This is the floor of a small electric kart's tube frame, fixed under the tubes. Yearly need: one.

From the middle of the rear axle (x right, y forward):

- Side tubes, 19 mm, follow arcs of 2,800 mm radius, widest at x = ±226, y = 90.
- A 19 mm cross tube lies at y = 86. A 25 mm beam lies at y = 698, its middle 8.5 mm below the floor's top face.
- A 30 mm wide spine runs along x = 0 on top.
- A 22 mm steering column tube, leaning back 12°, passes through the floor at (0, 668).
- A brake cable passes down through the spine between y = 178 and 248.
- Screws of 4 and 4.2 mm at (±47, 459), (±47, 529), (±30, 584), (−115, 559), (−77, 579), (−99, 500), (−47, 486), (−73, 654), (−118, 664).
- Load: 5 kg anywhere, on dry paving.

Side tubes, front beam and spine hold this floor, so thin sheet is enough: 1.2 mm DC01, stitch welded. What remains is a wide flat panel that would drum and dent. Six ribs, three on each side at 45°, stiffen it. They are 2 mm deep and pressed downward, so nothing stands up under the equipment's feet.

A turret press makes holes, ribs and outline in one clamping. It likes straight cuts, so each curved side becomes four of them. Over a 153 mm cut the tube's arc departs from a straight line by only 1 mm, and the edge stays 2 to 3 mm outside the tube's middle all along.

The front edge stops 10.3 mm short of the beam's middle, just clear of its flank and close enough to weld. The column gets a 25 mm hole, the cable a 7 × 70 mm slot, and the screws 4.5 mm holes.

CAD program (FreeCAD, mm):

```python
"""Floor pan."""

import math

import FreeCAD as App
import Part
from FreeCAD import Vector

LEFT, RIGHT = SIDES = (-1, 1)
CLEAR = {3: 3.4, 4: 4.5, 5: 5.5, 6: 6.6}  # clearance holes, ISO 273
SIDE_X, SIDE_WIDEST_Y, SIDE_R = 226, 90, 2800
BEAM_Y = 698
CABLE_SLOT_W, CABLE_SLOT_Y = 7, (178, 248)
PAN_T, PAN_LAP, PAN_REAR_Y, PAN_BEAM_GAP = 1.2, 3, 74, 10.3
RIB_W, RIB_DEPTH, RIB_R, RIB_ANGLE = 11, 2, 3, 45  # square ends with round corners, as a turret's rib tool leaves them
RIBS = ((60, 634, 148), (60, 566, 164), (56, 500, 180))  # x and y of the inner end, length
SERVO_AT = {LEFT: (-73, 691, -13), RIGHT: (61, 734, 0)}  # the shaft's foot and the yaw
MOUNT_SCREWS = {LEFT: ((-8, -36), (38, -36)), RIGHT: ((-8, -14), (38, -14))}
COLUMN_Y = 668
HEAD_D = 22
SHROUD_FOOT_SCREW = (30, 584)
THROTTLE_AT = (-96, 571)
ADAPTER_SCREWS = ((-19, -12), (19, 8))
BOX_Y = 494
FOOT_X = 47
FOOT_Y = 35
CONVERTER_AT = (-73, 495)
CONVERTER_HOLES = ((-26, 5), (26, -9))
Z_AXIS = Vector(0, 0, 1)


def on_side(y, side=RIGHT):
    """The middle of a side tube at y, in the frame's plane."""
    return Vector(side * (SIDE_X - SIDE_R + math.sqrt(SIDE_R**2 - (y - SIDE_WIDEST_Y) ** 2)), y, 0)


THROTTLE = Vector(*THROTTLE_AT, 0)
SADDLE = Vector(0, BOX_Y, 0)


def mount(side):
    x, y, yaw = SERVO_AT[side]
    return App.Placement(Vector(x, y, 0), App.Rotation(Z_AXIS, yaw))


def grid(width, length, x=0, y=0):
    return [(x + i * width / 2, y + j * length / 2) for i in SIDES for j in SIDES]


SADDLE_FEET = grid(2 * FOOT_X, 2 * FOOT_Y)
MOUNT_BOLTS = [mount(side).multVec(Vector(side * x, y, 0)) for side in SIDES for x, y in MOUNT_SCREWS[side]]
FOOT_BOLTS = [
    *(SADDLE + Vector(*at, 0) for at in SADDLE_FEET),
    *(THROTTLE + Vector(*at, 0) for at in ADAPTER_SCREWS),
    *(Vector(*CONVERTER_AT, 0) + Vector(*at, 0) for at in CONVERTER_HOLES),
]
SHROUD_FEET = [(side * SHROUD_FOOT_SCREW[0], SHROUD_FOOT_SCREW[1]) for side in SIDES]
PAN_HOLES = [
    *((place.x, place.y, CLEAR[4]) for place in MOUNT_BOLTS + FOOT_BOLTS),
    *((x, y, CLEAR[4]) for x, y in SHROUD_FEET),
]
HEAD_HOLE_D = HEAD_D + 3


def cable_slot():
    r = CABLE_SLOT_W / 2
    rear, front = CABLE_SLOT_Y[0] + r, CABLE_SLOT_Y[1] - r
    outline = [
        Part.LineSegment(Vector(r, rear, 0), Vector(r, front, 0)),
        Part.Arc(Vector(r, front, 0), Vector(0, front + r, 0), Vector(-r, front, 0)),
        Part.LineSegment(Vector(-r, front, 0), Vector(-r, rear, 0)),
        Part.Arc(Vector(-r, rear, 0), Vector(0, rear - r, 0), Vector(r, rear, 0)),
    ]
    return Part.Face(Part.Wire([piece.toShape() for piece in outline]))


def pan_outline():
    """Straight cuts that follow the side tubes from below."""
    front = BEAM_Y - PAN_BEAM_GAP
    right = [(on_side(y).x + PAN_LAP, y) for y in (PAN_REAR_Y + (front - PAN_REAR_Y) * k / 4 for k in range(5))]
    return right + [(-x, y) for x, y in reversed(right)]


def rib_places():
    return [
        (App.Placement(Vector(side * x, y, 0), App.Rotation(Z_AXIS, 90 - side * (90 + RIB_ANGLE))), length)
        for side in SIDES
        for x, y, length in RIBS
    ]


def rib(length):
    """A rib along x from its inner end, sloping in below z = 0, with a straight collar above."""
    width = RIB_W + 2 * RIB_DEPTH
    body = Part.makeBox(length + 2 * RIB_DEPTH, width, RIB_DEPTH + PAN_T / 2, Vector(-RIB_DEPTH, -width / 2, -RIB_DEPTH))
    body = body.makeFillet(RIB_R + RIB_DEPTH, [e for e in body.Edges if e.BoundBox.ZLength > RIB_DEPTH])
    return body.makeChamfer(RIB_DEPTH, [e for e in body.Edges if e.CenterOfMass.z < -RIB_DEPTH + 0.01])


points = [Vector(x, y, 0) for x, y in pan_outline()]
pan = Part.Face(Part.makePolygon(points + points[:1])).extrude(Vector(0, 0, -PAN_T))

holes = [
    Part.makeCylinder(d / 2, PAN_T, Vector(x, y, -PAN_T))
    for x, y, d in [*PAN_HOLES, (0, COLUMN_Y, HEAD_HOLE_D)]
    if y < BEAM_Y
]
pan = pan.cut(holes + [cable_slot().extrude(Vector(0, 0, -PAN_T))])

ribs = [rib(length).transformed(place.toMatrix()) for place, length in rib_places()]
pan = pan.fuse([r.translated(Vector(0, 0, -PAN_T)) for r in ribs]).removeSplitter()
pan = pan.cut(ribs)

result = pan.removeSplitter()
Part.show(result)
```
